In a curtain opener's gearbox, one free-running part takes the drive from the motor pinion and hands it on to the next shaft, 49:11 each time.

Datum: the thrust face in the gear cover, counting toward the opposite thrust face at 11.1 mm.
- It turns on a fixed steel pin of 2 mm.
- Motor pinion: 11 teeth, module 0.4, 20°, shift +0.4, from −0.15 to 2.55 mm, axis 12.0 mm away.
- Driven wheel: 49 teeth, module 0.4, shift −0.4, from 8.15 to 10.65 mm, axis 12.0 mm away and 150° round from the motor.
- The driven wheel's shaft carries a 3.6 mm sleeve from 0 to 4.3 mm.
- Motor torque: at most 3.4 mN m; the part turns at about 2,300 rpm, both ways.
- Greased for life, quiet, 0 to 45 °C.
- 100,000 a year.

Wheel and pinion sit at opposite ends of the pin, so I join them by a sleeve in one moulding 10.8 mm long. That leaves 0.3 mm of end play.

The output teeth see 3.4 × 49/11 / 2.2 = 7 N, about 20 MPa at the root over 2.5 mm of face. Acetal carries that, and it runs quietly on a steel pin. The bore is 2.14 mm.

The 49-tooth wheel is 2.3 mm wide with a shift of −0.4. Its tips reach 10.04 mm, just clear of the neighbouring sleeve. The 11-tooth pinion is shifted by +0.4 against undercut and is 3.4 mm wide, so it overlaps its wheel on both sides.

Recesses of 0.5 mm in both faces thin the web to 1.3 mm, close to the 1.2 mm of rim under the teeth. They cool alike, which helps the wheel stay round.

The part in build123d (millimetres):

```python
"""First gear, from its end at the gear cover (z = 0) toward the opposite thrust face.

With the end play shared equally, z = 0 lies 0.15 mm from the cover's thrust face.
GEAR_FRONT and FIRST_Y are levels in the gearbox, counted the other way; the cover's thrust face is at 15.35 there.
"""

import math
from build123d import *

FINE = 0.6
LEAD = 0.3  # lead-in of the bore
PIN_RUN = 2.14
FAST = 0.4
SMALL_SHIFT = 0.4
FAST_T = 11
WHEEL_T = 49
FIRST_WHEEL = (FAST, WHEEL_T, -SMALL_SHIFT, 0.07)
FIRST_PINION = (FAST, FAST_T, SMALL_SHIFT, 0.02)
GEAR_FRONT = 4.4
FIRST_Y = (12.9, 15.2)


def across(axis, level):
    return {"x": Plane.YZ.offset(level), "y": Plane.XZ.offset(-level), "z": Plane.XY.offset(level)}[axis]


def draw(sketch, axis, start, end, draft=0, mode=Mode.ADD):
    """Extrudes a sketch that lies at start to end; it narrows on the way by the draft."""
    way = Vector(*(float(axis == name) for name in "xyz")) * math.copysign(1, end - start)
    return extrude(sketch, amount=abs(end - start), dir=way, taper=draft, mode=mode)


def post(axis, start, end, spots, d, draft=FINE, mode=Mode.ADD):
    """Round bosses."""
    with BuildSketch(across(axis, start)) as rounds:
        with Locations(*spots):
            Circle(d / 2)
    return draw(rounds.sketch, axis, start, end, draft, mode)


def bore(axis, start, end, spots, d, draft=0):
    """Round holes."""
    return post(axis, start, end, spots, d, draft, Mode.SUBTRACT)


def mouth(axis, level, inward, spots, d, size=LEAD):
    """The lead-in of holes that start at level and run toward plus (inward 1) or minus."""
    return bore(axis, level, level + inward * (size + 0.1), spots, d + 2 * size, 45)


def teeth(level, module, count, shift, backlash):
    """The outline of a spur gear with a pressure angle of 20 degrees; one tooth points along x."""
    pressure, pitch_r = math.radians(20), module * count / 2
    base_r, root_r, tip_r = pitch_r * math.cos(pressure), pitch_r - module * (1.25 - shift), pitch_r + module * (1 + shift)
    foot_r = max(base_r, root_r)
    involute = lambda r: math.tan(math.acos(base_r / r)) - math.acos(base_r / r)
    half = lambda r: (module * (math.pi / 2 + 2 * shift * math.tan(pressure)) - backlash) / (2 * pitch_r) + involute(pitch_r) - involute(max(r, base_r))
    flank = lambda k, r, side: Vector(r, 0).rotate(Axis.Z, 360 * k / count + side * math.degrees(half(r)))
    edges = []
    for k in range(count):
        for side in (-1, 1):
            edges.append(Edge.make_three_point_arc(*(flank(k, r, side) for r in (foot_r, (foot_r + tip_r) / 2, tip_r))))
            if foot_r > root_r:
                edges.append(Edge.make_line(flank(k, root_r, side), flank(k, foot_r, side)))
        edges.append(Edge.make_three_point_arc(flank(k, tip_r, -1), flank(k, tip_r, 0), flank(k, tip_r, 1)))
        edges.append(Edge.make_three_point_arc(flank(k, root_r, 1), flank(k + 0.5, root_r, 0), flank(k + 1, root_r, -1)))
    with BuildSketch(across("z", level)) as outline:
        make_face(edges)
    return outline.sketch


def web(faces):
    """Thins a moulded wheel between hub and rim, from both faces."""
    for start, way in zip(faces, (1, -1)):
        with BuildSketch(across("z", start)) as recess:
            Circle(FAST * WHEEL_T / 2 - 1.9)
            Circle(4.2, mode=Mode.SUBTRACT)
        draw(recess.sketch, "z", start, start + way * 0.5, mode=Mode.SUBTRACT)


wheel, length = (0, FIRST_Y[1] - FIRST_Y[0]), FIRST_Y[1] - GEAR_FRONT
with BuildPart() as gear:
    draw(teeth(wheel[0], *FIRST_WHEEL), "z", *wheel)
    web(wheel)
    post("z", length - 3.4, wheel[1], [(0, 0)], FAST * (FAST_T + 2 + 2 * SMALL_SHIFT) + 0.1, -FINE)
    draw(teeth(length - 3.4, *FIRST_PINION), "z", length - 3.4, length)
    bore("z", 0, length, [(0, 0)], PIN_RUN)
    mouth("z", length, -1, [(0, 0)], PIN_RUN)

result = gear.part
```
